Two of these plates close the ends of a disconnector's frame and carry its 12 mm operating shaft; that makes 6,000 a year.

The shaft lies 32 mm from the mounting plate, and heights count from it. M5 tie rods pass 83 mm above and below, at 31 and 43 mm from the mounting plate. They clamp the plate between an insulating sheet and two feet, which support it at those heights.

The drive pulls or pushes the shaft with up to 2.7 kN, fore and aft, 38.5 mm outside the right-hand plate. The next bearing is 113.5 mm inside it. Expect 3,000 slow, greased operations at -60 to +40 °C.

The plate is earthed. Live terminals run past it with their edges 7 mm inside its inner face and their backs 56 mm from the mounting plate. The sheet between ends 95 mm above and below the shaft. Keep 8 mm of air.

The right-hand bearing decides the material. With the drive overhanging, it carries 2.7 x 152 / 113.5 = 3.6 kN. On 3 mm of plate that is 3,600 / (12 x 3) = 100 MPa of bearing pressure.

Taken as a beam between the tie rods, the plate sees 3.6 kN x 166 mm / 4 = 150 Nm. At the shaft hole about 330 mm³ of section modulus is left, so the edge reaches some 450 MPa. Mild steel would yield; C45, stamped, hardened and tempered, holds. Zinc protects it.

The plate is 32 x 190 mm and centred on the tie rods, which leaves 7.2 mm beside their holes and 4.9 mm behind the shaft. The 12.1 mm bearing hole is reamed after stamping.

Its front edge stops 3 mm behind the terminals' backs. The corners are rounded by 8 mm: a square one would lie √(7² + 3²) = 7.6 mm from live copper over the sheet's end, less than the 8 mm required.

The model, in FreeCAD:

```python
"""Side plate."""

import FreeCAD as App
import Part
from FreeCAD import Vector

SIDES = (-1, 1)
SHAFT_U = 32
SHAFT_HOLE = 12.1
BLOCK_H = 190
TIE_U = 37
TIE_V = 83
TIE_SPAN = 12
TIE_HOLE = 5.5
PLATE_T, PLATE_W = 3, 32
CORNER_R = 8

TIE_PAIR = [(s * TIE_SPAN / 2, 0, TIE_HOLE) for s in SIDES]
TIES = [(TIE_U + x, s * TIE_V, d) for s in SIDES for x, _, d in TIE_PAIR]
PLATE_BEARING = [(SHAFT_U, 0, SHAFT_HOLE)]

holes = TIES + PLATE_BEARING

piece = Part.makeBox(PLATE_W, BLOCK_H, PLATE_T, Vector(TIE_U - PLATE_W / 2, -BLOCK_H / 2, 0))
upright = [e for e in piece.Edges if e.BoundBox.ZLength > PLATE_T / 2]
piece = piece.makeFillet(CORNER_R, upright)
piece = piece.cut([Part.makeCylinder(d / 2, PLATE_T + 2, Vector(x, y, -1)) for x, y, d in holes])

result = piece
Part.show(result)
```
